- Job: front skin of a guide robot's base and column. It carries no structure but takes trolley bumps and daily wiping.
- Datum: floor at the robot's centre; x sideways, y rearward, z up, in mm.
- Chassis: flange face at y −192, with M4 nuts at x ±101, z 127.
- Two upright rails, 15 wide and 25 deep, at x ±78. They lean forward 7° through y 45, z 200.
- Brace: a 1.5 mm plate riveted across the rails' front faces from z 328 to 578, out to x ±86. From z 397 to 540 it is only 92 wide and leaves the rails' fronts free. Holes of 16 mm at x ±58, z 360 let the rear skin's lower screws through.
- Rear skin: meets this one on the plane through the rails' middle line. 3.5 mm screws come from behind at x ±58, at y 7, z 360 and y −20, z 530.
- Side skins begin at x ±122.
- Tyres: 140 diameter, axle at y −85, z 70, from x 118 to 146 on each side.
- Openings: sensor pane 168 wide, z 62 to 119, corners R14; lidar window 128 wide, up to z 320; access lid 128 wide on top of the base.
- 2,000 a year.

A large visible skin with many openings, at 2,000 a year, suits injection moulding. PC-ABS takes the bumps and the paint. The mould opens forward, so bosses, ribs and windows run that way and have draft. The edge of the sensor pane's opening is up to 4 mm deep and would drag on the steel if it ran straight, so it widens forward by 1° a side. It has the pane's size at the wall's inside. The wall slopes, so high on the sides the opening is about 0.3 mm a side wider.

Walls are 2.5 mm in the base and 3 mm in the column. The rails do the carrying, so ribs end 0.2 mm from their front faces and, as draft thickens them, 0.2 down to 0.09 mm from their outer faces: a push on the column lands on metal after a small give.

The chassis screws pass through long pillars, with 20.5 mm under the head, and each head bears on a whole ring. The column screws cut their own thread in 7.7 mm bosses.

Lips 1.7 mm thick reach under the side skins to x 130 and hide the seams. That is inside the tyres' track, so below z 60 they are cut away for 72 mm each way from the axle. A rebate along the column takes the rear skin's edge.

The part in FreeCAD (millimetres):

```python
"""Body front."""

import math
import FreeCAD as App
import Part
from FreeCAD import Vector

X, Y, Z = Vector(1, 0, 0), Vector(0, 1, 0), Vector(0, 0, 1)
SIDES = (1, -1)
FAR = 1200
WALL = 2.5
SEAM = 0.4  # gap between two shells
LIP, LIP_GAP, STEP = 1.7, 0.2, 3.7  # the lip that lies under the next shell, and its overlap with its own wall
DRAFT = math.tan(math.radians(1))
CORE_DRAFT = math.tan(math.radians(0.7))
WELL_D, WELL_WALL = 8.6, 1.8  # sunk seat of a screw head
CLEAR = {2: 2.4, 2.5: 2.9, 2.9: 3.4, 3: 3.4, 3.5: 4, 4: 4.5, 5: 5.5}
BASE = [(0, 20), (-100, 24), (-160, 40), (-195, 62), (-217, 90), (-224, 118), (-213, 145), (-185, 164), (-146, 176), (-70, 187), (46, 194),
        (120, 185), (175, 155), (212, 114), (226, 80), (216, 52), (180, 32), (100, 21)]
BASE_SEAM = 122
BASE_LIP = 130
BASE_EDGE = 153
BASE_CROWN = (0, 70), 0.055, 0.12  # about this point, in length and in height
SKIRT_Z = 46
GATE_PAD = 3.2  # the left lip is this thick where the melt enters, beside the column's foot
NOSE_SCREW = (101, 127)
NOSE_GRIP = 20.5
NOSE_WINDOW = 168, 62, 119, 14  # width, from z, to z, corner
NOSE_DEPTH = 31, 19, 49  # from y -170, where its draft starts, forward to the wall's inside: at the sides, the lower and the upper edge
MOUND = [(157, 106, -187, 60), (173, 85, -165, 43), (182, 69, -150, 27)]  # z, half width, front, corner
LEDGE_AT, LEDGE_RISE = (-148, 181), 3  # the seat of the insert, which is the access lid: y, z and degrees
INSERT_W = 128
INSERT_Y = (-146, 84)
INSERT_R = 22
HATCH_HALF = INSERT_W / 2 - 6.2
HATCH_Y = (INSERT_Y[0] + 3, INSERT_Y[1] - 6)
WINDOW_TOP = 320
WINDOW_R = 25
LEAN, SPINE_AT = 7, (45, 200)  # the column's middle line: degrees forward, through y, z
COLUMN = [(215, 91, 15, 71, 12), (300, 92, 0, 62, 12), (400, 93.5, -17, 53, 12), (500, 95, -33, 50, 12), (590, 96, -44, 56, 12)]
FOOT = [(176, 131, -23, 92, 36), (184, 112, -4, 83, 26), (190, 101, 7, 77, 19), (198, 94.5, 13, 73.5, 14), (207, 91.7, 14.7, 71.7, 12.5), COLUMN[0]]
COLUMN_BOW, COLUMN_WALL = 800, 3
COLUMN_SCREWS = [Vector(s * 58, y, z) for y, z in ((7, 360), (-20, 530)) for s in SIDES]
RIB_X, RIB_Z, RIB = 74, (500, 530), 1.5
LAP, LAP_SHARE, LAP_SPAN = 2.8, (0.5, 0.55), (112, 170)  # the rear shell's lip: length; share of the wall outside the rebate and the lip; out to x, down to z
SIDE_RIBS = 250, 310, 440, 520  # heights
DECK_Y = (-192, 200)
RAIL_X = 78
RAIL = (15, 25, 1.5)
AXLE_Y = -85
WHEEL_X = 115
WHEEL_ROOM = 72, 60  # the lips keep clear of the tyres: this far each way from the axle, up to z


def spine(z):
    """The y of the column's middle line at height z."""
    return SPINE_AT[0] - (z - SPINE_AT[1]) * math.tan(math.radians(LEAN))


def block(x=(-FAR, FAR), y=(-FAR, FAR), z=(-FAR, FAR)):
    return Part.makeBox(*(abs(b - a) for a, b in (x, y, z)), Vector(min(x), min(y), min(z)))


def polygon(points):
    """The closed outline through the points."""
    corners = [Vector(*p) for p in points]
    return Part.makePolygon(corners + corners[:1])


def loft(wires, ruled=False):
    return Part.makeLoft(wires, True, ruled, False, 8)


def across(points, half=FAR):
    """A side outline (y, z), drawn out along x."""
    return Part.Face(polygon([(-half, *p) for p in points])).extrude(X * (2 * half))


def peg(at, way, d, length, taper):
    return Part.makeCone(d / 2, d / 2 + taper * length, length, at, way)


def rounded(width, low, high, r, z):
    """A rounded rectangle at height z, centred in x and from low to high in y."""
    cx = width / 2 - r
    centres = [(cx, high - r), (-cx, high - r), (-cx, low + r), (cx, low + r)]
    arcs = [Part.makeCircle(r, Vector(x, y, z), Z, 90 * k, 90 * k + 90) for k, (x, y) in enumerate(centres)]
    edges = []
    for arc, after in zip(arcs, arcs[1:] + arcs[:1]):
        edges += [arc, Part.makeLine(arc.valueAt(arc.LastParameter), after.valueAt(after.FirstParameter))]
    return Part.Wire(edges)


def tapered(place, width, low, high, r, length, taper=0.0):
    """The same outline drawn out from its place; it grows by taper a side."""
    g = taper * length
    solid = loft([rounded(width, low, high, r, 0), rounded(width + 2 * g, low - g, high + g, r + g, length)], ruled=True)
    return solid.transformed(place.toMatrix())


def facing_front(at):
    """Outlines here stand upright and are drawn out along -y."""
    return App.Placement(at, App.Rotation(X, 90))


def well(at, way, length=110):
    """The outside of a sunk screw seat that bears at a point and opens along way."""
    return peg(at, way, WELL_D + 2 * WELL_WALL, length, CORE_DRAFT)


def boss(at, way, screw, length=40):
    return peg(at, way, 2.2 * screw, length, CORE_DRAFT)


def pilot(at, way, screw, depth):
    """The cored hole for a thread-forming screw."""
    return peg(at - way, way, 0.82 * screw, depth + 1, -CORE_DRAFT * 0.75)


def faired(points, count=56):
    """Even steps along the smooth closed curve through the points."""
    curve = Part.BSplineCurve()
    curve.interpolate(Points=[Vector(*p) for p in points], PeriodicFlag=True)
    return [(p.x, p.y) for p in curve.discretize(Number=count + 1)[:count]]


def inset(points, t):
    """A closed, clockwise outline, moved in by t."""
    out = []
    for a, p, b in zip(points[-1:] + points[:-1], points, points[1:] + points[:1]):
        way = (Vector(*p) - Vector(*a)).normalize() + (Vector(*b) - Vector(*p)).normalize()
        way.normalize()
        out.append((p[0] + t * way.y, p[1] - t * way.x))
    return out


def shrunk(points, about, in_y, in_z):
    return [(about[0] + (y - about[0]) * in_y, about[1] + (z - about[1]) * in_z) for y, z in points]


def ring(x, points):
    """The closed curve through a side outline, at x."""
    curve = Part.BSplineCurve()
    curve.interpolate(Points=[Vector(x, y, z) for y, z in points], PeriodicFlag=True, Parameters=[float(k) for k in range(len(points) + 1)])
    return Part.Wire([curve.toShape()])


def crowned(outline, crown, f, t=0.0):
    """The side outline at the share f of the half width, moved in by t."""
    return inset(shrunk(faired(outline), crown[0], 1 - crown[1] * f * f, 1 - crown[2] * f * f), t)


def plan(z, half, front, back, r, bow, mid, lean=math.radians(2)):
    """A level section: bowed front and back, round corners, and sides that lean in from the parting at mid."""
    edges = []
    for y, s in ((front, 1), (back, -1)):
        cx = half - r
        for _ in range(4):
            cy = abs(y - mid) - bow + math.sqrt((bow - r) ** 2 - cx * cx)
            cx = half - cy * math.tan(lean) - r / math.cos(lean)
        top = math.acos(cx / (bow - r))
        side = [(half, 0), *((cx + r * math.cos(a), cy + r * math.sin(a)) for a in (lean, (lean + top) / 2, top))]
        p = [Vector(-s * u, mid - s * v, z) for u, v in (*side, (0, abs(y - mid)), *((-u, v) for u, v in side[::-1]))]
        edges += [Part.makeLine(p[0], p[1]), *(Part.Arc(*p[k:k + 3]).toShape() for k in (1, 3, 5)), Part.makeLine(p[7], p[8])]
    return Part.Wire(edges)


def base_form(t=0.0):
    return loft([ring(f * BASE_EDGE, crowned(BASE, BASE_CROWN, f, t)) for f in (-1.05, -0.5, 0, 0.5, 1.05)])


def drafted_band(half):
    """What lies within half of the middle at the body's parting, and a little less toward nose and tail."""
    edge = [(half - CORE_DRAFT * abs(y), SPINE_AT[0] + y) for y in (-300, 0, 300)]
    return Part.Face(polygon([*edge, *((-x, y) for x, y in edge[::-1])])).extrude(Z * 300)


def with_lips(depth):
    """The middle of the base, stepped down to a lip at each seam. depth: 0 is its outside, 1 the room within."""
    half, end = BASE_SEAM - SEAM / 2 - depth * STEP, BASE_LIP + depth * 12
    middle = base_form(depth * WALL).common(drafted_band(half))
    return middle.fuse(base_form(WALL + LIP_GAP + depth * LIP).common(drafted_band(end)))


def column_section(row, t, slope=0.0):
    z, half, front, back, r = row
    side, drop = t * math.cos(slope), t * math.sin(slope)
    return plan(z - drop, half - side, front + side, back - side, r - side, COLUMN_BOW, spine(z - drop))


def column_form(t=0.0):
    top = COLUMN[-1]
    return loft([column_section(row, t) for row in (*COLUMN[:-1], (top[0] + 4 * abs(t), *top[1:]))])


def body_form(depth):
    """Base, mound, foot and column as one body."""
    t, thick = depth * WALL, depth * COLUMN_WALL
    slopes = [math.atan2(a[1] - b[1], b[0] - a[0]) for a, b in zip(FOOT[:1] + FOOT[:-2], FOOT[1:])] + [0]
    foot = loft([column_section(row, thick, slope) for row, slope in zip(FOOT, slopes)]).common(drafted_band(BASE_SEAM - 6 - t))
    mound = loft([plan(z - 1.2 * t, half - t / 2, front + t / 2, 34 - t, r, 900, -40, 0.01) for z, half, front, r in MOUND])
    mound = mound.rotated(Vector(0, *LEDGE_AT), X, LEDGE_RISE)
    return with_lips(depth).fuse(mound).fuse(foot).fuse(column_form(thick))


def ledge(y):
    """Height of the insert's seat: it rises to the parting, and by its draft behind it."""
    rise = math.tan(math.radians(LEDGE_RISE))
    return LEDGE_AT[1] + rise * (min(y, SPINE_AT[0]) - LEDGE_AT[0]) + CORE_DRAFT * max(y - SPINE_AT[0], 0)


def above_ledge():
    return across([*((y, ledge(y)) for y in (-240, SPINE_AT[0], 140)), (140, 400), (-240, 400)])


def arch():
    """The lidar window, drawn along y with its draft."""
    return tapered(facing_front(Vector(0, 100, 0)), INSERT_W + SEAM, 100, WINDOW_TOP, WINDOW_R, 330, CORE_DRAFT)


def hatch():
    """The opening under the insert."""
    place = App.Placement(Vector(0, 0, 150), App.Rotation())
    return tapered(place, INSERT_W - 12, HATCH_Y[0], HATCH_Y[1], INSERT_R - 6, 52).common(drafted_band(HATCH_HALF))


def under_skirt():
    """What lies below the body's lower edge, which rises toward each end for draft."""
    return across([(-260, -50), (-260, SKIRT_Z + 3), (SPINE_AT[0], SKIRT_Z - 5), (260, SKIRT_Z + 2), (260, -50)])


def behind(gap):
    """All that lies behind the parting of the body."""
    return across([(spine(0) + gap, 0), (spine(700) + gap, 700), (400, 700), (400, 0)])


def nose_opening():
    """It widens forward by its draft, and has the pane's size at the wall's inside."""
    width, low, high, r = NOSE_WINDOW
    side, lower, upper = (-DRAFT * depth for depth in NOSE_DEPTH)
    return tapered(facing_front(Vector(0, -170, 0)), width + 2 * side, low - lower, high + upper, r + side, 80, DRAFT)


def rail_ribs():
    """Ribs that hold the front body half against the rails."""
    face = [(spine(z) - (RAIL[1] / 2 / math.cos(math.radians(LEAN)) + LIP_GAP), z) for z in RIB_Z]
    corners = ((-1, 0), (1, 0), (1, 1), (-1, 1))
    ribs = []
    for s in SIDES:
        tip = polygon([(s * RIB_X + k * RIB / 2, *face[i]) for k, i in corners])
        root = polygon([(s * RIB_X + k * (RIB / 2 + 0.4), face[i][0] - 45, face[i][1] + (2 * i - 1) * 6) for k, i in corners])
        ribs.append(loft([tip, root], ruled=True))
    return ribs


def side_ribs():
    """Ribs of the front shell that lie against the rails' outer faces. Each ends in a finger, which keeps the rear shell's lip in its rebate."""
    ribs, inside = [], RAIL_X + RAIL[0] / 2 + LIP_GAP
    column = column_form(COLUMN_WALL)
    for z in SIDE_RIBS:
        wall = max(v.X for wire in column.slice(Z, z) for v in wire.Vertexes)  # the column is widest at its parting
        groove = behind(-LAP - LIP_GAP).cut(block(x=(LIP_GAP - wall, wall - LIP_GAP)))
        for s in SIDES:
            place = facing_front(Vector(s * (inside + 5), spine(z) - SEAM, z))
            ribs.append(tapered(place, 10, -RIB / 2, RIB / 2, 0.5, 45, CORE_DRAFT * 0.75).cut(groove))
    return ribs


def lap(share, length):
    """What lies within that share of the wall, from the rear shell's edge forward by length."""
    half, low = LAP_SPAN
    grow = length - LAP
    top = COLUMN[-1][0] + grow
    outline = [(spine(low) - length, low), (spine(low) + SEAM / 4, low), (spine(top) + SEAM / 4, top), (spine(top) - length, top)]
    return body_form(share).common(across(outline, half + grow))


def gate_pad():
    """Leads the melt from the gate through the thin lip into the wall; it runs out as the lip falls away."""
    lip = base_form(WALL + LIP_GAP)

    def lip_top(x):
        """Height of the body's lip at the parting."""
        line = Part.makeLine(Vector(x, SPINE_AT[0], 0), Vector(x, SPINE_AT[0], 300))
        return max(v.Z for v in line.common(lip).Vertexes)

    outline = [(BASE_LIP + 1, GATE_PAD), (BASE_SEAM, GATE_PAD), (BASE_SEAM - STEP + 0.8, LIP - 0.4), (BASE_SEAM - STEP + 0.8, 0), (BASE_LIP + 1, 0)]
    section = polygon([(x, SPINE_AT[0] + 5, lip_top(x) - below) for x, below in outline])
    return Part.Face(section).extrude(Vector(0, -1, -CORE_DRAFT) * 130)


def wheel_rooms():
    reach, top = WHEEL_ROOM
    return [block(x=(s * (WHEEL_X - 3), s * 200), y=(AXLE_Y - reach, AXLE_Y + reach), z=(0, top)) for s in SIDES]


# The front shell of base and column, before its own features
outer = body_form(0).cut(behind(-SEAM / 4)).cut(under_skirt())
room = body_form(1).cut(gate_pad())
windows = [arch().common(above_ledge()), hatch()]

screws = [Vector(s * NOSE_SCREW[0], DECK_Y[0], NOSE_SCREW[1]) for s in SIDES]
pillars = [peg(at, -Y, 9, 40, CORE_DRAFT).fuse(well(at - Y * (NOSE_GRIP - WALL), -Y, length=20)) for at in screws]

room = room.fuse(lap(LAP_SHARE[0], LAP + LIP_GAP))
room = room.cut([*rail_ribs(), *side_ribs(), *(boss(at, -Y, 3.5) for at in COLUMN_SCREWS), *pillars])

shell = outer.cut(room)
shell = shell.cut([*windows, nose_opening(), *wheel_rooms()])
shell = shell.cut([pilot(at, -Y, 3.5, 12.2) for at in COLUMN_SCREWS])
shell = shell.cut([peg(at + Y, -Y, CLEAR[4], 40, CORE_DRAFT) for at in screws])
shell = shell.cut([peg(at - Y * NOSE_GRIP, -Y, WELL_D, 20, CORE_DRAFT) for at in screws])  # each head bears on a whole ring

result = shell.removeSplitter()
Part.show(result)
```
